When the container is full, the crop pushes its thin aluminium sides apart. One tie across the middle of its length has to hold them.

Heights are from the underside of the container's rails, widths from its centreline. The sides are 2 mm sheet and lean slightly inward as they rise: the inner face is 206.6 mm out at a height of 442 mm, and 204.2 mm out at 524 mm. Each side has two 4.1 mm rivet holes on the container's cross-centre, at 454 and 506 mm, for 4 mm blind rivets that grip 3 to 5 mm. Above 600 mm the sides turn inward, and the tie should stay below that.

The pull across the box is about 100 N, from 0.64 kPa on some 0.15 m² of side. Fruit lies against the tie, so no sharp corners upward. 100 a year.

A strap of the sides' own alloy can't corrode against them: 5052-H32, 2 mm thick and 24 mm wide, laser-cut and folded into a wide, shallow U. With the side's 2 mm the rivets grip 4 mm, the middle of their range.

The strap crosses the box at 524 mm, and its two legs hang down 82 mm along the sides. They lean outward by 1.7°, as the sides do, so the rivets don't bend them. The rounded folds lie on top, toward the fruit. Left square, as the laser cuts them, the strap's two long upper edges would cut the fruit over the whole width of the box, some 400 mm each. So they are rounded to 0.5 mm, from one leg's end to the other's, before the strap is folded.

The pull in the strap itself is trivial. The weak place is each leg at its upper rivet, 17 mm below the strap: 100 N x 17 mm over the 20 mm left beside the hole gives 128 MPa. The alloy bears at least 160, so the strap may lie at most 21 mm above that rivet, and the second one steadies the leg.

The part in FreeCAD (millimetres):

```python
"""Side tie."""

import math
import FreeCAD as App
import Part
from FreeCAD import Vector

T = 3
THIN = 2
BOX_HALF = 204
BOX_RAIL = 50
KNEE_Z = 604
CREASE = 8
BARE_RIVET_HOLE = 4.1
TIE_RIVETS, CREASE_Z = [454, 506], (BOX_RAIL + 12, KNEE_Z - 8)
CREASE_SLOPE = 2 * CREASE / (CREASE_Z[1] - CREASE_Z[0])
SIDES = (-1, 1)


def folded(points, t, r=None):
    """Section of a folded sheet. One face runs through the points, the thickness lies to its left; r is the inside radius."""
    r, points = r or t, [Vector(x, y, 0) for x, y in points]
    ways = [(b - a).normalize() for a, b in zip(points, points[1:])]
    lefts = [Vector(-w.y, w.x, 0) for w in ways]
    faces = []
    for depth in (0, t):
        edges = []
        last = points[0] + lefts[0] * depth
        for corner, u, v, left_u, left_v in zip(points[1:], ways, ways[1:], lefts, lefts[1:]):
            turn = math.atan2(u.cross(v).z, u.dot(v))
            side, radius = (1, r + t) if turn > 0 else (-1, r)
            centre = corner - u * (radius * math.tan(abs(turn) / 2)) + left_u * (side * radius)
            middle = (left_u + left_v).normalize()
            start, mid, end = [centre - left * (side * radius - depth) for left in (left_u, middle, left_v)]
            edges.append(Part.LineSegment(last, start).toShape())
            edges.append(Part.Arc(start, mid, end).toShape())
            last = end
        edges.append(Part.LineSegment(last, points[-1] + lefts[-1] * depth).toShape())
        faces.append(edges)
    first_end = Part.LineSegment(points[0], points[0] + lefts[0] * t).toShape()
    last_end = Part.LineSegment(points[-1], points[-1] + lefts[-1] * t).toShape()
    return Part.Face(Part.Wire(faces[0] + [last_end] + faces[1][::-1] + [first_end]))


def turned(side):
    """Half a turn for the piece on the other side or at the other end."""
    return App.Placement(Vector(0, 0, 0), App.Rotation(Vector(0, 0, 1), 0 if side > 0 else 180))


def on_crease(z):
    """A place on the outer face of the leaning side, with z out of the sheet."""
    point = Vector(BOX_HALF + (CREASE_Z[1] - z) * CREASE_SLOPE, 0, z)
    return App.Placement(point, App.Rotation(Vector(0, 0, 1), Vector(1, 0, CREASE_SLOPE)))


low, top = ((BOX_HALF - THIN + (CREASE_Z[1] - z) * CREASE_SLOPE, z) for z in (TIE_RIVETS[0] - 12, TIE_RIVETS[1] + 18))
section = folded([low, top, (-top[0], top[1]), (-low[0], low[1])], THIN, T)
section.rotate(Vector(0, 0, 0), Vector(1, 0, 0), 90)
section.translate(Vector(0, 12, 0))
tie = section.extrude(Vector(0, -24, 0))

top_edges = [
    e for e in tie.Edges
    if abs(e.CenterOfMass.z - top[1]) < 1e-4 and abs(abs(e.CenterOfMass.y) - 12) < 1e-4
]
tie = tie.makeFillet(0.5, top_edges)  # toward the fruit; it runs on round the folds and down the legs

hole = Part.makeCylinder(BARE_RIVET_HOLE / 2, 6 * THIN, Vector(0, 0, -3 * THIN))
for z in TIE_RIVETS:
    for s in SIDES:
        tie = tie.cut(hole.transformed((turned(s) * on_crease(z)).toMatrix()))

result = tie
Part.show(result)
```
